A pierced metal flap closes the opening through which a mechanical bird lies down. The arm carries the flap and lets it drop out of the bird's way. Seen from the side, in mm from the arm's pivot; y to the back, z up.

- Pivot: a bush's neck, 2.35 in diameter and 1.1 long, between the bush's 3.4 flange and a 3 mm screw head.
- With the flap shut, its underside is level at z 3.3. It is 0.8 thick and has a mortise 3.1 long and 1.1 wide, centred on y -14.
- A lifting pin of 1 mm diameter carries the arm from below. It stands at y -16.2, z 1.6 when the flap is shut, and moves to about y -18.9, z -3.6 when it is open, some 16° lower.
- A fixed grille lies above, with its underside at z 4.4.
- The flap weighs less than 2 g; nothing else loads the arm. It lies to one side of the arm, and reaches about 35 from it.
- 150 a year.

With under 2 g to carry, stiffness is no concern; the arm's shape follows from what it has to reach. It is a flat piece of 1 mm brass, which has 0.1 of shake on the bush's neck of 1.1. Laser cutting gives the whole outline, and only the 2.4 pivot hole is reamed.

That shake is too much for a flap that hangs to one side. The arm can tip by 0.1 in 3.2, the radii of flange and screw head together, and the flap's far edge then sags 1.1 instead of lying level. The bush's designer is therefore asked to have the neck faced from 1.1 to about 1.02, which leaves 0.02 of shake and a sag of 0.2. Sheet of 1 mm varies by more than that, and a thick arm would be clamped by the screw; so each arm is to be measured at its hub, and its bush faced to 0.02 more. The neck is still 1.1 long, and until it is faced the flap's edge sags 1.1.

From its 4.2 mm hub the arm rises to a straight bar under the flap. The bar's top lies flat against the flap at z 3.3. Its lower edge, at z 2.1, rests on the lifting pin.

The pin moves forwards as it sinks, and ends about 19.1 along the arm. The bar therefore runs on to y -20, so the pin never leaves it.

A tenon 3 mm long goes up into the mortise and is soldered. It ends 0.1 below the flap's upper face, and so can't show above the engraving or touch the grille.

CAD program (CadQuery, mm):

```python
"""Flap arm, in (y, z): it lies on the lifting pin. The sizes below put its pivot at (20, 30); the finished piece has its origin at the pivot."""

import math
import cadquery as cq

GRILLE_T = 0.8
FLAP_Z = 33.3
FLAP_EAR = (6, 3)
LEVER_T = 1  # sheet as it comes; the bush's neck, still 1.1, has yet to be faced to 0.02 more than the hub measures
LINK_NECK = 2.4
FLAP_PIVOT = (20, 30)
FLAP_PIN = (3.8, 31.6)


def polar(r, angle, about=(0, 0)):
    return about[0] + r * math.cos(math.radians(angle)), about[1] + r * math.sin(math.radians(angle))


def bearing(a, b):
    return math.degrees(math.atan2(b[1] - a[1], b[0] - a[0]))


def bar(thickness, *nodes):
    """A flat arm through round nodes (x, y, radius)."""
    links = cq.Workplane("XY")
    for (*a, r), (*b, s) in zip(nodes, nodes[1:]):
        way, turn = bearing(a, b), math.degrees(math.acos((r - s) / math.dist(a, b)))
        p, q, u, v = polar(r, way + turn, a), polar(r, way - turn, a), polar(s, way - turn, b), polar(s, way + turn, b)
        links = (
            links.moveTo(*p)
            .threePointArc(polar(r, way + 180, a), q)
            .lineTo(*u)
            .threePointArc(polar(s, way, b), v)
            .close()
            .extrude(thickness)
        )
    return links


(y, length), low = FLAP_EAR, FLAP_PIN[1] + 0.5

result = (
    cq.Workplane("XY")
    .moveTo(*FLAP_PIVOT)
    .circle(4.2 / 2)
    .extrude(LEVER_T)
    .union(bar(LEVER_T, (*FLAP_PIVOT, 1.3), (13, 31, 1.1), (y + length, FLAP_Z - 1.2, 1.1)))
    .moveTo(0, low)
    .rect(y + length, FLAP_Z - low, centered=False)
    .extrude(LEVER_T)
    .polyline([(y, low), (y + length, 31.2), (y + length, low + 1)])
    .close()
    .extrude(LEVER_T)
    .moveTo(y - length / 2, low)
    .rect(length, FLAP_Z + GRILLE_T - 0.1 - low, centered=False)
    .extrude(LEVER_T)
    .translate((-FLAP_PIVOT[0], -FLAP_PIVOT[1], 0))
    .faces(">Z")
    .workplane(origin=(0, 0, 0))
    .hole(LINK_NECK)
)
```
